A life-size greeting figure needs a bracket in her chest to carry her servos. Heights are from her base, widths from her centre line.

- Behind: a 40 mm square aluminium column, with M5 bolts at heights 262 and 338.
- In front, all with their flat sides in one plane: two shoulder servos at ±132, each held by M2.5 screws at 316 and 296; and a neck servo, held by M2 screws 4 and 24 to her left, at 379.
- A circuit board on press-in standoffs (4.2 holes), pattern 130 x 60, centred at height 300.
- The chest shells clamp on it by four 3.5 mm screws, at ±80, heights 272 and 338.

Each shoulder gives 3.3 N m continuously and 10 at its peak, about a level axis that runs sideways. Hidden and dry. 30 a year.

All the servos end in one plane, so a single flat sheet can hold everything. It is 3 mm 5052, laser-cut, with one fold.

The plate is 292 wide, to reach the shoulder servos, and narrows to a tab 80 wide for the neck servo. It ends at 388. Along the bottom a flange is folded forward, 24 deep overall. A flat sheet would bend easily between column and shoulder; the flange makes it some forty times stiffer that way.

Twisting remains its soft side. At 3.3 N m each wing turns 3,300 x 112 / (26,000 x 1,134) = 0.0125 rad, about 0.7°, which doesn't matter for a wave. At the 10 N m peak the stress is still under 30 MPa.

The screws have clearance holes; only the four standoff holes are reamed, for their press fit.

CAD program (CadQuery, mm):

```python
"""Yoke. Carries the servos of neck and shoulders, the board and the chest"""

import math
import cadquery as cq

SIDES = (1, -1)
CLEAR = {2: 2.4, 2.5: 2.9, 3: 3.4, 4: 4.5, 5: 5.5, 6: 6.6, 8: 9, 10: 11}
BIG_W, BIG_T = 34, 44
MIDDLE_T = 34
SERVO_FIX = (4, 24)
HORN = 3
YOKE_T = 3
YOKE_Y = BIG_W / 2
SPINE_BOLTS, CHEST_BOSSES = (262, 338), [(s * 80, z) for s in SIDES for z in (272, 338)]
SHOULDER_H = 320
HORN_X = 157
NECK_H = 399
HOST_BOARD = (140, 70)
HOST_BOARD_H = 300

YOKE_SCREWS = [(s * (HORN_X - HORN - BIG_T / 2), SHOULDER_H - f) for s in SIDES for f in SERVO_FIX]
PAN_SCREWS = [(f, NECK_H - HORN - MIDDLE_T / 2) for f in SERVO_FIX]
SPINE_SCREWS = [(0, z) for z in SPINE_BOLTS]
BOARD_SCREWS = [
    (a * (HOST_BOARD[0] / 2 - 5), HOST_BOARD_H + b * (HOST_BOARD[1] / 2 - 5))
    for a in SIDES
    for b in SIDES
]

back, low, reach = YOKE_Y + YOKE_T, 246, 18

# Seen from her front: x is x, y is z, and it extrudes toward -y, which is forward
plate = (
    cq.Workplane("XZ", origin=(0, back, 0))
    .polyline([(-146, low), (146, low), (146, 348), (50, 356), (40, 388), (-40, 388), (-50, 356), (-146, 348)])
    .close()
    .extrude(YOKE_T)
    .edges("|Y").edges(">Z").fillet(5)
    .edges("|Y").edges("<X or >X").edges(">Z").fillet(8)
)

# The flange along the lower edge, with an inside bend radius of YOKE_T
bend_y = back - 2 * YOKE_T
inner, outer = YOKE_T * math.sqrt(0.5), 2 * YOKE_T * math.sqrt(0.5)
flange = (
    cq.Workplane("YZ")
    .moveTo(back, low)
    .threePointArc((bend_y + outer, low - outer), (bend_y, low - 2 * YOKE_T))
    .lineTo(bend_y - reach, low - 2 * YOKE_T)
    .lineTo(bend_y - reach, low - YOKE_T)
    .lineTo(bend_y, low - YOKE_T)
    .threePointArc((bend_y + inner, low - inner), (YOKE_Y, low))
    .close()
    .extrude(146, both=True)
)

yoke = (
    plate.union(flange)
    .pushPoints(YOKE_SCREWS).circle(CLEAR[2.5] / 2).cutBlind(YOKE_T)
    .pushPoints(PAN_SCREWS).circle(CLEAR[2] / 2).cutBlind(YOKE_T)
    .pushPoints(SPINE_SCREWS).circle(CLEAR[5] / 2).cutBlind(YOKE_T)
    .pushPoints(CHEST_BOSSES).circle(4 / 2).cutBlind(YOKE_T)
    .pushPoints(BOARD_SCREWS).circle(4.2 / 2).cutBlind(YOKE_T)
)

result = yoke
```
